A small vertical slide presses a pipette's buttons. This part joins its ball screw nut, its guide carriage and the plate that does the pressing.

Datum: carriage face x = 0, screw axis y = 0, underside of the pressing plate z = 0.
- Carriage: four M3 threads, 3.8 mm deep, at y ±7.5, z -6 and -22.
- Screw axis at x = 11.5. The nut's body, 9 mm across, reaches 8 mm below the plate; its flange lies on top, with two M3 screws 7 mm either side of the axis along x.
- Plate: two more M3 screws at x = 5.5 and 17.5, y = -12.5.
- Sensor flag: against a face at y = +18.5, two M3 screws at x = 7.5 and 16.5, z = -14.

The buttons push up with 50 N at y = -45 and 40 N at y = -79. Speed is 20 mm/s. Build 50 a year.

Five sets of holes on three sides call for a solid block. It is milled from 6061, 22 by 34.5 by 28 mm, about 50 g.

The buttons push the plate's free end up with a moment about the block's far edge of 50 × 63.5 + 40 × 97.5 = 7,100 N mm. The two plate screws, 31 mm from that edge, hold it with about 115 N each, even without help from the nut's screws. Their threads are 7 mm deep.

A 9.2 mm bore runs right through, so the nut finds its own line on the screw before it is tightened. The four carriage screws pass through the full 22 mm beside it, with 1.2 mm of wall to the bore. The carriage's threads are shallow, so a through hole with the head in front lets screw length be chosen exactly.

The model, in CadQuery:

```python
"""Nut block. Here the carriage face is at x = 132.5 and the underside of the pressing plate at z = 28; y is as in the brief."""

import cadquery as cq

PITCH = {2.5: 0.45, 3: 0.5, 4: 0.7, 5: 0.8, 6: 1, 8: 1.25}
CLEARANCE = {2.5: 2.9, 3: 3.4, 4: 4.5, 5: 5.5, 6: 6.6, 8: 9}
SLIDE_X = 110
SLIDE_T = 12.5
SLIDE_FACE = SLIDE_X + SLIDE_T
MINI_BLOCK_H = 10
MINI_BLOCK_SCREWS = (15, 16)
LEAD_SCREW_X = 144
NUT_BLOCK_H = 28
NUT_BLOCK_T = 22
NUT_BLOCK_Y = (-16, 18.5)
PUSHER_SCREWS = [(LEAD_SCREW_X - 6, -12.5), (LEAD_SCREW_X + 6, -12.5)]  # they hold the plate down ahead of the nut's hole
LEAD_NUT_SCREWS = [(LEAD_SCREW_X - 7, 0), (LEAD_SCREW_X + 7, 0)]
FLAG_SCREWS = (140, 149)


def tapped(part, face, size, depth, spots):
    """A thread at its major diameter, and the tap drill's run-on of two pitches."""
    return (
        part.copyWorkplane(face)
        .pushPoints(spots)
        .hole(size, depth)
        .pushPoints(spots)
        .hole(size - PITCH[size], depth + 2 * PITCH[size])
    )


NUT_BLOCK_X = SLIDE_FACE + MINI_BLOCK_H


def make_nut_block():
    top = cq.Workplane("XY", origin=(0, 0, NUT_BLOCK_H))
    side = cq.Workplane("YZ", origin=(NUT_BLOCK_X + NUT_BLOCK_T, 0, NUT_BLOCK_H / 2))
    end = cq.Workplane("ZX", origin=(0, NUT_BLOCK_Y[1], 0))

    part = (
        cq.Workplane("XY", origin=(NUT_BLOCK_X, NUT_BLOCK_Y[0], 0))
        .box(NUT_BLOCK_T, NUT_BLOCK_Y[1] - NUT_BLOCK_Y[0], NUT_BLOCK_H, centered=False)
        .edges("|Z")
        .fillet(1)
    )
    part = part.copyWorkplane(top).pushPoints([(LEAD_SCREW_X, 0)]).hole(9.2)
    part = tapped(part, top, 3, 7, LEAD_NUT_SCREWS + PUSHER_SCREWS)
    part = part.copyWorkplane(side).rarray(*MINI_BLOCK_SCREWS, 2, 2).hole(CLEARANCE[3])
    return tapped(part, end, 3, 5, [(NUT_BLOCK_H / 2, x) for x in FLAG_SCREWS])


result = make_nut_block()
```
